At each side of a leg exerciser's knee, this part joins the thigh tube to the knee hinge. It stands mirrored on the two sides, and one part for both is wanted. Depths are from its inner face.

1. The tube is 20 mm, its axis 12.5 deep, and ends 11 past the hinge axis. It is bonded in.
2. A 14 mm bearing sleeve, 24 long, is pressed through part and tube from the outer face, until it is flush with the inner one. An 18 mm bush flange and a shaft clip lie beyond it, on a 10 mm axle that ends 28 deep.
3. A hardened 8 x 24 stop pin stands out 6 from the inner face, 18.5 from the axis and 57.5 degrees above the tube's line. It may meet 90 N·m.
4. One side carries an angle sensor with a 22 mm flange, 1.5 thick, on the outer face, its clamp held by two M3 screws 17 from the axis. Covers need two M3 screws 18 from the axis.
5. Wiped often; 1,200 a year.

The hinge, tube and stop all meet in one compact body, so I turn it from 6061: 50 across and 30.5 wide, anodised black. The tube's socket is 20.1, which leaves a thin gap for adhesive. The 14 mm bore is reamed through hub and tube together, so the sleeve also pins the joint.

Outside the sleeve a 19 mm recess takes the bush flange, the clip and the axle's end, which stays 1.2 short of the sensor. The sensor's pocket is 1.3 deep, so its flange stands 0.2 proud and the clamp really presses on it.

The stop decides the metal round the pin: 90 N·m at 18.5 mm is 4.9 kN. The pin sits 18 deep, which keeps the pressure at the hole's mouth near 180 MPa. There are two pin holes, mirrored about the tube's line, and whichever is uppermost takes the pin. So one part serves both sides. Four M3 threads in the outer face hold clamp and covers.

CAD program (build123d, mm):

```python
"""Thigh hub."""

import math
from build123d import *

SIDES = (-1, 1)  # near and far
TAP_DRILL = {3: 2.5, 4: 3.3, 5: 4.2, 6: 5, 8: 6.8}
LEAD_IN = 0.5
PIN_PRESS = 0.03


def sin(angle):
    return math.sin(math.radians(angle))


def cos(angle):
    return math.cos(math.radians(angle))


def tan(angle):
    return math.tan(math.radians(angle))


KNEE_STOPS = (-13, 128)
THIGH_Y = 172
TUBE_IN_HUB = 11
HUB_D = 50
HUB_MIDDLE = 158
HUB_OUTSIDE = 190
BUSH_FLANGE = 1
KNEE_PLAY = 0.5  # on each side of each thigh hub, for the widths of the two welded frames
THIGH_HUB_Y = HUB_MIDDLE + KNEE_PLAY + BUSH_FLANGE
THIGH_HUB_W = HUB_OUTSIDE - THIGH_HUB_Y
BOND_GAP = 0.1
KNEE_SLEEVE = 14
RECESS_D = 19
RECESS_DEPTH = 6.5
SLEEVE_L = THIGH_HUB_W - RECESS_DEPTH
KNEE_PIN = 8
KNEE_PIN_L = 24
KNEE_PIN_OUT = 6
KNEE_PIN_R = 18.5
COVER_SCREW_R = 18
HUB_THREAD = 6
SENSOR_D = 22
SENSOR_FLANGE = 1.5
SENSOR_NIP = 0.2  # its flange stands proud of the hub, so that the clamp bears on it
CLAMP_SCREW_R = 17
CLAMP_ANGLE = 25
THIGH_D = 20


def turned(profile):
    """A body of revolution about z, from (radius, z) corners."""
    with BuildPart() as body:
        with BuildSketch(Plane.XZ):
            Polygon(*profile, align=None)
        revolve(axis=Axis.Z)
    return body.part


def drilled(at, along, d, depth):
    """The room of a hole that starts at a point."""
    return Solid.make_cylinder(d / 2, depth, Plane(at, z_dir=along))


def tapped(at, along, d, depth, pilot):
    """The room of a blind thread with its tap drill and point."""
    r = TAP_DRILL[d] / 2
    return Plane(at, z_dir=along) * turned([(0, 0), (d / 2, 0), (d / 2, depth), (r, depth), (r, pilot), (0, pilot + r / tan(70))])


def hub_outside(d, width):
    return [(d / 2 - LEAD_IN, 0), (d / 2, LEAD_IN), (d / 2, width - LEAD_IN), (d / 2 - LEAD_IN, width)]


SENSOR_SUNK = SENSOR_FLANGE - SENSOR_NIP
THIGH_HUB_BORE = [(SENSOR_D / 2 + 0.1, THIGH_HUB_W), (SENSOR_D / 2 + 0.1, THIGH_HUB_W - SENSOR_SUNK), (RECESS_D / 2, THIGH_HUB_W - SENSOR_SUNK),
                  (RECESS_D / 2, SLEEVE_L), (KNEE_SLEEVE / 2, SLEEVE_L), (KNEE_SLEEVE / 2, 0)]
THIGH_HUB_SOCKET = ((HUB_D / 2, 0, THIGH_Y - THIGH_HUB_Y), (-1, 0, 0), THIGH_D + BOND_GAP, HUB_D / 2 + TUBE_IN_HUB)
CLAMP_SCREWS = [(s * CLAMP_SCREW_R * cos(CLAMP_ANGLE), s * CLAMP_SCREW_R * sin(CLAMP_ANGLE)) for s in SIDES]
THIGH_HUB_THREADS = [((x, y, THIGH_HUB_W), (0, 0, -1), 3, HUB_THREAD, HUB_THREAD + 2) for x, y in [(0, -COVER_SCREW_R), (0, COVER_SCREW_R), *CLAMP_SCREWS]]
KNEE_PINS = {s: (KNEE_PIN_R * cos(sum(KNEE_STOPS) / 2), -s * KNEE_PIN_R * sin(sum(KNEE_STOPS) / 2)) for s in SIDES}  # one hub serves both sides; the upper hole takes the pin
KNEE_PIN_RELIEF = THIGH_HUB_W - KNEE_PIN_L + KNEE_PIN_OUT

with BuildPart() as hub:
    add(turned(hub_outside(HUB_D, THIGH_HUB_W) + THIGH_HUB_BORE))
    add(drilled(*THIGH_HUB_SOCKET), mode=Mode.SUBTRACT)
    add([tapped(*thread) for thread in THIGH_HUB_THREADS], mode=Mode.SUBTRACT)
    with Locations(*[(x, y, THIGH_HUB_W) for x, y in KNEE_PINS.values()]):
        CounterBoreHole((KNEE_PIN - PIN_PRESS) / 2, KNEE_PIN / 2 + 0.1, KNEE_PIN_RELIEF)

result = hub.part
```
